This small shaft drives a motor's encoder, at 2,000 rpm and almost no torque, but without backlash. Measured back from the front face of its bearings: two 8 x 16 x 5 mm ball bearings, bonded on, fill 0 to 10 mm; an acetal gear with a 7.72 mm bore is pressed on from 10 to 16.5; a code disc's hub with a 6 mm bore is bonded on from 17 to 20. In front, a plastic coupling disc has a slot 4.94 mm wide, from 1.8 to 5.8 mm ahead of that face, inside a 17 mm bore. All but the coupling goes on from the back. One per motor, 3,000 a year.

Any runout between bearings and code disc becomes an angle error, so I want every seat cut in one chucking. That means diameters that only step down toward the back: 7.975 mm for the bearings, 7.8 for the gear and 5.975 for the code hub. The bonded seats are 0.025 mm under their bores, for the adhesive. Stainless 303 turns well and doesn't rust beside glass and optics.

A 10 mm shoulder, 0.5 mm high, touches only the bearing's inner ring. In front of it the head grows to 15 mm, which leaves 1 mm all round in the bore.

A tang is milled across the head, 5 mm wide and 4 mm high. It is 0.06 mm wider than the slot, so the plastic grips it without backlash, and 0.6 mm chamfers help it in. Its tip stops 0.5 mm short of the slot's floor.

The part in build123d (millimetres):

```python
"""Encoder shaft. The origin is at the tang's tip, 5.3 mm ahead of the bearings' front face, and Z points to the front."""

from build123d import *

GASKET_GAP = 0.8
COVER_BACK = -214
TAIL_D = 16
TANG_W = 5
TANG_H = 4
TANG_LEAD = 0.6
SHAFT_END = -212
ENCODER_FACE = COVER_BACK - GASKET_GAP
SMALL_BEARING, SMALL_SEAT, BOND_GAP = (8, 16, 5), -6.5, 0.025  # a pair of 688, bonded under preload
GEAR_W = 4
GEAR_FACE = -19
GEAR_SEAT_D = 7.8
CODE_HUB_FACE = GEAR_FACE - GEAR_W - 0.5
CODE_HUB_BORE = 6
CODE_HUB_L = 3
OLDHAM_L = 11
OLDHAM_PLAY = 0.5
OLDHAM_FACE = SHAFT_END + TANG_H - OLDHAM_PLAY
SPINDLE_TIP = OLDHAM_FACE - OLDHAM_L + TANG_H - OLDHAM_PLAY
SPINDLE_COLLAR = ENCODER_FACE + SMALL_SEAT - SPINDLE_TIP
SPINDLE_SHOULDER = ENCODER_FACE + CODE_HUB_FACE - SPINDLE_TIP
SPINDLE_END, SPINDLE_END_R = SPINDLE_SHOULDER - CODE_HUB_L, (CODE_HUB_BORE - BOND_GAP) / 2
SPINDLE_R, SPINDLE_STEP = (SMALL_BEARING[0] - BOND_GAP) / 2, SPINDLE_COLLAR - 2 * SMALL_BEARING[2] + 0.5
SPINDLE = [(SPINDLE_END_R - 0.3, SPINDLE_END), (SPINDLE_END_R, SPINDLE_END + 0.3), (SPINDLE_END_R, SPINDLE_SHOULDER), (GEAR_SEAT_D / 2 - 0.2, SPINDLE_SHOULDER),
           (GEAR_SEAT_D / 2, SPINDLE_SHOULDER + 0.4), (GEAR_SEAT_D / 2, SPINDLE_STEP - 0.5), (SPINDLE_R, SPINDLE_STEP), (SPINDLE_R, SPINDLE_COLLAR),
           (5, SPINDLE_COLLAR), (5, SPINDLE_COLLAR + 0.5), (7.2, SPINDLE_COLLAR + 0.5), (7.5, SPINDLE_COLLAR + 0.8), (7.5, 0)]


def section(points):
    """A closed (radius, z) outline, to revolve."""
    with BuildSketch(Plane.XZ) as sketch:
        Polygon(*points, align=None)
    return sketch.sketch


def within(contour):
    """All that lies between a turned contour and the axis."""
    return section([*contour, (0, contour[-1][1]), (0, contour[0][1])])


def tang_flats():
    """What is milled from a shaft that ends at the origin and lies below it."""
    side = [(TANG_W / 2 - TANG_LEAD, 0), (TANG_W / 2, -TANG_LEAD), (TANG_W / 2, -TANG_H), (TAIL_D, -TANG_H), (TAIL_D, 0)]
    with BuildPart() as flats:
        extrude(section(side), amount=TAIL_D, both=True)
        mirror(about=Plane.YZ)
    return flats.part


with BuildPart() as shaft:
    revolve(within(SPINDLE))
    add(tang_flats(), mode=Mode.SUBTRACT)

result = shaft.part
```
